Field staff change the batteries of a floating instrument case through a mouth 66 x 54 mm in its end, and this part closes it against immersion to IP67. The end face is flat over 88 x 66 mm. Two M3 threads lie on its horizontal centreline, 38 mm to either side of the middle, for screws turned by bare fingers. A soft foam gasket 1.5 mm thick, with a window the size of the mouth and a 5.6 mm hole round each screw, lies between and seals best at 1 mm. The battery drawer ends 0.3 mm inside the mouth and must not slide out. Forty are needed each year, for use in sun and rain.

Finger-tight screws vary a lot, and a foam gasket that is crushed one day leaks the next. So the squeeze is built in: round each screw hole a 5.4 mm pad stands 1 mm proud and meets the case when the gasket has gone from 1.5 to 1 mm.

The cover is 86 x 62 mm with 11 mm corners, inside the flat face. That leaves a sealing band 4 mm wide above and below the mouth and 10 mm at the sides, where the screws pass. Water can come in along the screws, so beside them only the 2.2 mm of foam between the gasket's hole and the mouth seals. That is the narrowest place of the seal, and a nick there leaks. It is 6 mm thick, to stay straight between screws 76 mm apart.

A raised panel of 65 x 53 mm, also 1 mm high, fits the gasket's window. It centres the gasket and stops the battery drawer after 0.3 mm. The holes are 3.4 mm and the outer edge is rounded 1.5 mm. At 40 a year I print it in PA12 rather than pay for a mould. Sintered nylon is porous, so it is impregnated and painted.

The part in build123d (millimetres):

```python
"""Module cover. z = 0 lies on the gasket."""

from build123d import *

CLEAR = {3: 3.4, 4: 4.5, 5: 5.5, 6: 6.6}
MOUTH, COVER, COVER_SCREW_Y = (66, 54), (86, 62, 6), 38
GASKET_T = 1
STOP_PAD = 5.4
DOWN = (Align.CENTER, Align.CENTER, Align.MAX)


def slab(length, width, r, z0, z1, at=(0, 0), mode=Mode.ADD):
    with BuildSketch(Plane.XY.offset(z0)) as sketch, Locations(at):
        RectangleRounded(length, width, r)
    extrude(sketch.sketch, z1 - z0, mode=mode)


with BuildPart() as cover:
    slab(*COVER[:2], 11, 0, COVER[2])
    fillet(cover.faces().sort_by(Axis.Z)[-1].edges(), 1.5)
    slab(MOUTH[0] - 1, MOUTH[1] - 1, 2, -GASKET_T, 0)
    with GridLocations(2 * COVER_SCREW_Y, 0, 2, 1):
        Cylinder(STOP_PAD / 2, GASKET_T, align=DOWN)
        Hole(CLEAR[3] / 2)

result = cover.part
```
